- Stops a vertical pivot pin from turning or climbing out of its bosses.
- Datum: the pin axis, at the top face of the upper boss. The pin is 69.7 mm in a bore of 70 mm.
- Above that face the pin has a spigot, 60 mm in diameter and 16 mm high.
- The plate round the boss is level with it, and has an M16 thread 85 mm from the axis.
- Friction in the pivot may try to turn the pin with 2.6 kN m. The pin's weight hangs on the flag too.
- Exposed to rain and mud; the pin must come out upward for service.
- 320 a year.

One flat piece can do both jobs: hang the pin, and hold it against turning. The flag is laser cut from 9.53 mm S355, tumbled, welded round the spigot from above, and plated together with the pin.

Its round end has a radius of 45 mm, so it rests on a 9 mm land all round the bore's chamfer. The spigot stands 6.5 mm above the flag, which gives the weld a corner to lie in.

The tail reaches one M16 bolt. At 85 mm, 2.6 kN m is a force of 31 kN. The flag tapers from the round end to a 22 mm radius at the bolt. Beside the spigot it is about 76 mm wide, where bending gives some 180 MPa. The bolt bears on the hole with about 200 MPa. The hole is 17.5 mm, so that the pin can be turned into line by hand.

The model, in CadQuery:

```python
"""Arm pin flag. Its middle plane is z = 0, so the top face of the upper boss lies at z = -4.77."""

import math
import cadquery as cq

T10 = 9.53
FIT_UP = 0.4  # play of a boss, tab or spigot in the cut hole that it is welded into
spigot = 60  # spigot diameter
radius, tail, tail_radius, hole, thickness = 45, 85, 22, 17.5, T10


def turned(point, degrees):
    """A point in the plane, turned about the origin."""
    c, s = math.cos(math.radians(degrees)), math.sin(math.radians(degrees))
    return point[0] * c - point[1] * s, point[0] * s + point[1] * c


lean = math.degrees(math.asin((radius - tail_radius) / tail))
(x0, y0), (x1, y1) = turned((0, radius), -lean), turned((0, tail_radius), -lean)

result = (
    cq.Workplane("XY")
    .moveTo(x0, y0)
    .threePointArc((-radius, 0), (x0, -y0))
    .lineTo(tail + x1, -y1)
    .threePointArc((tail + tail_radius, 0), (tail + x1, y1))
    .close()
    .moveTo(0, 0)
    .circle((spigot + FIT_UP) / 2)
    .moveTo(tail, 0)
    .circle(hole / 2)
    .extrude(thickness / 2, both=True)
)
```
